The electronics of an electric cylinder hang from a metal lid above its motor. This part is the box beneath. Datum: the motor's flat top; u runs along the motor and v across, from the lid's middle.

- Lid: 64 x 42.2 mm, seated at 15 mm height. Its four 2.2 mm tapping screws stand on 59.2 x 37 mm and reach at most 8 mm down. Tongues at both ends, with outer faces 60 mm apart, hang 2.2 mm.
- Lid seal: 1 mm rubber, squeezed by 0.2 mm.
- Motor: M3 threads at u = -25.8 and -7, v = ±10.5. From u = -3 forwards, the box lies over the bare stator.
- Foam seal on the motor: 1.2 mm, squeezed by a third.
- Two hanging plugs reach below the datum, within u = -27 to -13 and v = ±5.8.
- Boards: lowest face at 9.2 mm.
- Three push buttons for 6.5 mm holes, at u = 2, 12 and 22, height 7.5 mm, on the +v side.
- IP40; 3,000 a year.

An open box with bosses and side holes is a moulding at this volume. PA6-GF30 is stiff, insulates and holds tapping screws. Walls are 1.8 mm, the floor is 2 mm, and the sides have 2° of draft.

Both seals need a set squeeze, so hard stops provide it. Four corner pads stand 0.8 mm above the rim, and the lid lands on them with the 1 mm rubber between. Below, feet 0.8 mm high close the 1.2 mm foam by a third. Four feet surround the M3 screws, and two more rest on the stator, so the front half doesn't hang free.

A window of 18.4 x 13 mm lets the plugs hang through. The M3 screws stand round it and are driven from inside before the lid goes on.

The corner bosses have 1.8 mm pilot holes, 12.2 mm deep, more than the lid screws' reach. One slide in the mould forms all three button holes.

The part in CadQuery (millimetres):

```python
"""Controller base.

z = 0 is the underside of the floor, 0.8 above the motor's flat top. Names in _Z are heights from the cylinder's underside, which lies 58.2 below that top.
"""

import cadquery as cq

AXIS_Z = 30
CLEAR = {2.2: 2.5, 2.5: 2.9, 3: 3.4, 4: 4.5}
MOTOR_SIDE = 56.4
BOX = (64, 42.2)
BOX_R = 1
BOX_WALL = 1.8
BASE_Z, SEAM_Z, BASE_DRAFT, BASE_FLOOR = 59, 73.2, 2, 2
MOTOR_TOP_Z = AXIS_Z + MOTOR_SIDE / 2
GASKET_GAP = 0.8
LID_PAD_R = 1.8
BASE_HIGH = SEAM_Z - GASKET_GAP - BASE_Z
LID_SCREWS = (59.2, 37)
BASE_BOSS_R = 3
BASE_SCREWS, BASE_FOOT, BASE_WINDOW = [(u, v) for u in (-25.8, -7) for v in (-10.5, 10.5)], 6, (-19.6, 18.4, 13)  # the screws stand round both plugs
FRONT_FEET = [(26, v) for _, v in BASE_SCREWS[:2]]  # these rest on the stack
PILOT_HOLE = 1.8
KEYS_U = (2, 12, 22)
KEY_Z = 65.7
KEY_HOLE = 6.5


def level(z):
    return cq.Workplane("XY", origin=(0, 0, z))


def cores(spots, diameter, mouth, floor, draft=2):
    """Tapered pins from the mouth to the floor."""
    return level(mouth).pushPoints(spots).circle(diameter / 2).extrude(floor - mouth, taper=draft)


def drafted(sketch, start, end, angle):
    """A sketch extruded from one level to another, narrowing by the draft angle."""
    return level(start).placeSketch(sketch).extrude(end - start, taper=angle)


def slab(centre, width, height, radius):
    return cq.Sketch().push([centre]).rect(width, height).reset().vertices().fillet(radius)


LID_HOLES = [(su * LID_SCREWS[0] / 2, sv * LID_SCREWS[1] / 2) for su in (-1, 1) for sv in (-1, 1)]


def box_room(end_wall, boss_r):
    """The room inside base or lid at the seam, clear of the corner screws."""
    return (
        cq.Sketch()
        .rect(BOX[0] - 2 * end_wall, BOX[1] - 2 * BOX_WALL)
        .push(LID_HOLES)
        .circle(boss_r, mode="s")
        .reset()
        .clean()
        .vertices(">X or <X or >Y or <Y")
        .fillet(0.9)
    )


def lid_pads():
    """Pads round the corner screws, flush with the outside of the box."""
    x0, y0 = LID_SCREWS[0] / 2 - LID_PAD_R, LID_SCREWS[1] / 2 - LID_PAD_R
    x1, y1 = BOX[0] / 2, BOX[1] / 2
    pad = (
        cq.Sketch()
        .push([((x0 + x1) / 2, (y0 + y1) / 2)])
        .rect(x1 - x0, y1 - y0)
        .reset()
        .vertices("<X and <Y")
        .fillet(LID_PAD_R)
        .reset()
        .vertices(">X and >Y")
        .fillet(BOX_R)
    )
    return (
        drafted(pad, BASE_HIGH, BASE_HIGH + GASKET_GAP, BASE_DRAFT)
        .mirror("YZ", union=True)
        .mirror("XZ", union=True)
    )


foot = MOTOR_TOP_Z - BASE_Z
window = slab((BASE_WINDOW[0], 0), *BASE_WINDOW[1:], 1.5)
screw_holes = level(foot).pushPoints(BASE_SCREWS).circle(CLEAR[3] / 2).extrude(BASE_FLOOR - foot)
key_holes = (
    cq.Workplane("XZ", origin=(0, BOX[1] / 2, 0))
    .pushPoints([(u, KEY_Z - BASE_Z) for u in KEYS_U])
    .circle(KEY_HOLE / 2)
    .extrude(2 * BOX_WALL)
)

result = (
    drafted(slab((0, 0), *BOX, BOX_R), BASE_HIGH, 0, BASE_DRAFT)
    .cut(drafted(box_room(BOX_WALL, BASE_BOSS_R), BASE_HIGH, BASE_FLOOR, BASE_DRAFT))
    .faces(cq.selectors.NearestToPointSelector((0, 0, BASE_FLOOR)))
    .edges()
    .fillet(BOX_WALL / 2)
    .union(lid_pads())
    .union(cores(BASE_SCREWS + FRONT_FEET, BASE_FOOT, 0, foot))
    .cut(drafted(window, BASE_FLOOR, 0, 2))
    .cut(screw_holes)
    .cut(cores(LID_HOLES, PILOT_HOLE, BASE_HIGH + GASKET_GAP, BASE_FLOOR, 0.5))
    .cut(key_holes)
)
```
